Two swivels aim the water monitor of a firefighting robot. Each needs a cover that holds the upper bearing in its housing: 120 a year.

Datum: the swivel's axis, and the housing's top face as z = 0. The bearing, 140 × 175 × 18, sits from z = 0 to 18 on a hollow shaft. Above z = 20 the shaft is 150 across, for a lip seal 150 × 170 × 10. A pipe bend starts at z = 42.

The aluminium housing is 290 across, with a 240 bore. It has M8 threads on a radius of 133, at 0°, ±45° and ±130°, for M8 × 25 stainless screws. On the 180° side the housing is cut flat, 100 from the axis, which opens the bore. A gear case closes the opening up to z = −3, on a gasket that also bears on the cover. Inside, a gear hub of radius 82 turns, and the gear's rim starts at z = −26.

Water pressure pulls the shaft outward with 18.5 kN, and recoil adds up to 14 kN across it. Grease inside, fire water outside.

The cover must hold the bearing down, centre it and keep water out. The outward 18.5 kN lands on a shoulder over the outer ring, from radius 82 to 87.5: 6 MPa. Five screws pass it on. They are unevenly spaced, so the two beside the gear case take most, 5.1 kN each, or 140 MPa in an M8.

The sideways load must not rest on the screws. A pilot 18 deep fits the 240 bore with 0.06 mm of play and takes it. Its bore clears the hub by 6 mm, and its end stays 8 above the gear's rim. Pilot and bearing seat are turned in one set-up, so they run true to each other. The seat is 0.02 under the ring's size, for a light press. On the gear case's side a flat is milled on the pilot, 100 from the axis. It backs the gear case's gasket and closes the 3 mm above it, so it is set flush with the housing's flat before the screws are tightened.

Between bare faces, water would creep under the flange and past the pilot's 0.06 mm of play into the grease. An O-ring can't stop it, as the flat would break its groove. So the cover is set on with anaerobic flange sealant for aluminium, spread on clean, unpainted metal all over the flange's underside and round the pilot. It fills the play, and the faces still meet, so the shoulder over the bearing keeps its height. What squeezes out on the flat is wiped off before the gear case's gasket goes on.

The seal sits in the top 10 mm. The cover ends at z = 36, 6 below the bend. The screw heads are sunk, leaving 10 mm under them, so 15 mm of thread holds in the housing. 6061-T6 matches the housing and turns well.

The model, in CadQuery:

```python
"""Swivel cover, set on with flange sealant."""

import math
import cadquery as cq

CLEAR = {3: 3.4, 4: 4.5, 5: 5.5, 6: 6.6, 8: 9, 10: 11, 12: 13.5, 16: 17.5, 20: 22, 24: 25}


def cos(degrees):
    return math.cos(math.radians(degrees))


def sin(degrees):
    return math.sin(math.radians(degrees))


SWIVEL_D = 290
SPIGOT_D = 140
SWIVEL_BEARING = (SPIGOT_D, 175, 18)
FLAT_X = -100
CHAMBER_R, COVER_PILOT, COVER_H = 120, 18, 36  # the gear's tips reach 117; the cover's pilot closes the housing's bore behind the gear case's gasket
COVER_SEAL = (150, 170, 10)
SWIVEL_SCREWS, COVER_GRIP = [(133 * cos(a), 133 * sin(a)) for a in (-130, -45, 0, 45, 130)], 10

r, seat, depth, pilot = SWIVEL_D / 2, SWIVEL_BEARING[1] / 2 - 0.01, SWIVEL_BEARING[2], CHAMBER_R - 0.03
seal, floor = COVER_SEAL[1] / 2 - 0.01, COVER_H - COVER_SEAL[2]
flange_top = 23

section = [
    (seat + 0.5, -COVER_PILOT), (pilot - 1, -COVER_PILOT), (pilot, 1 - COVER_PILOT), (pilot, 0),
    (r - 1, 0), (r, 1), (r, 20), (r - 3, flange_top), (110, flange_top), (90, COVER_H),
    (seal + 0.5, COVER_H), (seal, COVER_H - 1), (seal, floor), (76, floor), (76, depth + 2),
    (82, depth + 2), (82, depth), (seat, depth), (seat, -2), (seat + 0.5, -3),
]
flat = cq.Workplane(origin=(-r, -r, -COVER_PILOT)).box(FLAT_X + r, 2 * r, COVER_PILOT, centered=False)

result = (
    cq.Workplane("XZ")
    .polyline(section)
    .close()
    .revolve(360, (0, 0, 0), (0, 1, 0))
    .cut(flat)
    .copyWorkplane(cq.Workplane("XY", origin=(0, 0, flange_top)))
    .pushPoints(SWIVEL_SCREWS)
    .cboreHole(CLEAR[8], 14, flange_top - COVER_GRIP)
)
```
